Job: join the swinging yoke of a ball launcher to its pan bearing, and carry the magnet that reports the angle. Heights are from the bearing's top face.
- Bearing: a crossed roller ring with a 35 mm bore, 15 mm high. Eight M4 threads on a 45 mm circle in its inner ring, which is 59 mm across on top. The fixed outer ring begins at 71 mm and is flush with it.
- Yoke: flat 3 mm plate with a 10 mm centre hole and the same eight screws. It overhangs the outer ring and must not touch it.
- Magnet: 6 mm across, 3 mm long, glued in. The sensor's face is 14.9 mm down, on the axis, and wants the magnet 1 to 2 mm away.
- Each throw tips the joint with 36 N m.
- 1,500 a year.

Everything here is concentric, and the magnet has to run true to the bearing, so this is a turned piece. Aluminium 6061 does not disturb the magnet's field, which a steel stem would.

A flange 56 mm across and 1.5 mm thick lies between yoke and inner ring. It stays within the ring's 59 mm face and lifts the yoke 1.5 mm clear of the outer ring. The flange is only squeezed, so it can be this thin. The eight screws pass through it and take the tipping: 4 × 36 / (8 × 0.045) = 400 N on the worst one.

Below the flange, a 34.95 mm pilot, 4 mm deep, centres the hub in the bore. Above it, a 9.95 mm spigot centres the yoke. It stands 2.5 mm high, so it never rises above the plate.

The stem reaches 13.5 mm down and holds the magnet flush in its tip, 1.4 mm from the sensor. Stem, pilot and magnet pocket are cut in one chucking.

The model, in CadQuery:

```python
"""Pan hub. Centres the yoke on the swivel's inner ring, lifts it off the outer one, and carries the angle sensor's magnet."""

import cadquery as cq

CLEAR_M4 = 4.5
CHAMFER = 0.5  # on turned pieces
MAGNET_POCKET_D, MAGNET_L = 6.1, 3
SWIVEL_BORE = 35
SWIVEL_INNER_R = 22.5
PAN_HUB_D, PAN_HUB_T, PAN_HUB_PILOT_D, PAN_HUB_PILOT_L, PAN_HUB_STEM_D, PAN_HUB_STEM_L = 56, 1.5, SWIVEL_BORE - 0.05, 4, 9.95, 13.5
PAN_HUB_SPIGOT_L = 2.5


def turned(*profile):
    """A solid of revolution about z from its (r, z) profile."""
    return cq.Workplane("XZ").polyline(profile).close().revolve(360, (0, 0), (0, 1))


stem, pilot_r, rim, c, pocket = PAN_HUB_STEM_D / 2, PAN_HUB_PILOT_D / 2, PAN_HUB_D / 2, CHAMFER, MAGNET_POCKET_D / 2
tip, low, top = -PAN_HUB_STEM_L, -PAN_HUB_PILOT_L, PAN_HUB_T + PAN_HUB_SPIGOT_L
part = turned((0, tip + MAGNET_L), (pocket, tip + MAGNET_L), (pocket, tip), (stem - c, tip), (stem, tip + c), (stem, low), (pilot_r - c, low), (pilot_r, low + c), (pilot_r, 0),
              (rim, 0), (rim, PAN_HUB_T), (stem, PAN_HUB_T), (stem, top - c), (stem - c, top), (0, top))

result = (
    part.copyWorkplane(cq.Workplane("XY", origin=(0, 0, PAN_HUB_T)))
    .polarArray(SWIVEL_INNER_R, 22.5, 360, 8)
    .hole(CLEAR_M4)
)
```
